A pyrometer looks into a vacuum furnace through a quartz disc, 60 mm across and 10 mm thick. The disc lies in a 60.4 mm recess, and a steel cover is screwed down over it. A cushion is needed between glass and cover.

- The cover stops 1.2 mm above the glass, metal to metal on the port.
- The cover's opening is 40 mm, and the cushion must stay out of this view.
- An O-ring under the glass makes the seal, on a mean diameter of 52 mm. The cushion has to hold the glass down on it.
- Argon at up to 0.7 bar pushes the glass toward the cover: 0.07 x 2,124 mm² = 149 N.
- The port is warmed by the furnace and cooled by the wall's water.
- Nine a year, for three windows on each furnace.

Quartz cracks if steel bears on it at one point, so a soft flat ring spreads the cover's pressure.

It is 1.5 mm thick in a 1.2 mm gap. The cover therefore squeezes it by 0.3 mm, or 20%, and stops on the port before it can press harder, however tight its screws are. A ring thinner than 1.2 mm would let the glass lift off its seat under argon, and the O-ring would lose squeeze.

The outside is 60 mm, the same as the glass, so it drops into the recess. The inside is 46 mm, 3 mm back from the 40 mm view until it is squeezed. Rubber keeps its volume, so the ring then closes inward: 1,166 mm² x 1.5 / 1.2 = 1,457 mm² in the 60.4 mm recess leaves an opening of about 42 mm, clear of the view. With an inside of 42 mm, 1,442 mm² x 1.5 / 1.2 = 1,802 mm² would leave only about 37 mm, 3 mm too little. At 46 mm the ring still lies over the O-ring.

FKM stands more heat than common rubbers such as NBR, which suits a port on a furnace. Rings are cut by water jet from sheet, since nine a year would not pay for a cutting die. They must not be cut by laser: burnt FKM gives off hydrogen fluoride, which is poisonous.

The model, in FreeCAD:

```python
"""Sight gasket."""

import FreeCAD as App
import Part
from FreeCAD import Vector

SIGHT_GASKET_T = 1.5
SIGHT_BORE = 40
SIGHT_GLASS = (60, 10)

bore = SIGHT_BORE + 6  # squeezed, it closes to about 42
d = SIGHT_GLASS[0]
thickness = SIGHT_GASKET_T

piece = Part.makeCylinder(d / 2, thickness)
piece = piece.cut(Part.makeCylinder(bore / 2, thickness))

result = piece
Part.show(result)
```
